Where the power lead enters our servo motor, water must stay out to IP55. The lead is 7 mm across and runs along the motor's flat top, its centre 5.05 mm above the metal.

A rigid hood comes down over it from above and is screwed to the motor. Its opening is an arch, concentric with the lead on top, with sides that spread 4 degrees downward. The arch is 9 mm wide for the first 1.2 mm from the hood's front, then 9.8 mm up to 2.8 mm, where a rib with a 7.3 mm slot begins. The hood's rim stays 0.65 mm above the motor, bedded in silicone on both sides of the arch.

The part is threaded on the lead before the plug is fitted, and must not be pulled out forward. It meets oil mist and up to 100 °C. Quantity: 50,000 a year.

One part has to seal against the lead, the hood and the flat metal at once, so it fills the arch and is made too big for it. Both sections are 0.3 mm larger all round, 9.6 and 10.4 mm wide, and the foot reaches 0.3 mm below the motor's surface. Screwing down the hood squeezes all of it together and presses the 6.8 mm bore onto the 7 mm jacket.

The leaning sides matter here: the hood wedges onto them as it comes down, where upright sides would scrape the rubber.

The wider rear part forms a shoulder behind the hood's front wall, and the rib behind it stops it the other way. The front face sits 0.2 mm inside the hood. Nitrile stands the oil and the heat. It is pressed in a mould that opens along the lead's hole and parts on the back, so no flash lies on the sealing faces.

The part in build123d (millimetres):

```python
"""Power grommet. The hood's arch squeezes it on the frame and round the lead.

z = 0 is the hood's rim, 0.65 above the motor's surface; y runs back from the hood's front.
"""

import math
from build123d import *

BED, SEAL_SQUEEZE = 0.65, 0.3  # the hood's bed of sealant; what the grommet is squeezed by
GROMMET_D, GROMMET_Z, GROMMET_L = 9, 4.4, 2.8
ARCH_DRAFT = 4  # the arch's sides lean so far that the halves of the hood's mould can shut along them
GROMMET_STEP_Y, GROMMET_STEP_D, GROMMET_BORE = 1.2, 9.8, 6.8


def turned(point, degrees):
    """A point of the plane, turned about the origin."""
    c, s = math.cos(math.radians(degrees)), math.sin(math.radians(degrees))
    return point[0] * c - point[1] * s, point[0] * s + point[1] * c


def slope(height, degrees):
    return height * math.tan(math.radians(degrees))


def arch(width, y, foot=0.0):
    """The grommet's section: round above the lead, with tangent sides that spread to its foot."""
    r = width / 2
    x, rise = turned((r, 0), ARCH_DRAFT)
    z = GROMMET_Z + rise
    toe = x + slope(z - foot, ARCH_DRAFT)
    with BuildSketch(Plane.XZ.offset(-y)) as section:
        with BuildLine():
            Polyline((x, z), (toe, foot), (-toe, foot), (-x, z))
            ThreePointArc((-x, z), (0, GROMMET_Z + r), (x, z))
        make_face()
    return section.sketch


foot = -BED - SEAL_SQUEEZE
with BuildPart() as grommet:
    extrude(arch(GROMMET_D + 2 * SEAL_SQUEEZE, 0.2, foot), amount=GROMMET_L - 0.2, dir=(0, 1, 0))
    extrude(arch(GROMMET_STEP_D + 2 * SEAL_SQUEEZE, GROMMET_STEP_Y, foot), amount=GROMMET_L - GROMMET_STEP_Y, dir=(0, 1, 0))  # shoulder behind the hood's wall
    with BuildSketch(Plane.XZ), Locations((0, GROMMET_Z)):
        Circle(GROMMET_BORE / 2)
    extrude(amount=-GROMMET_L, mode=Mode.SUBTRACT)

result = grommet.part
```
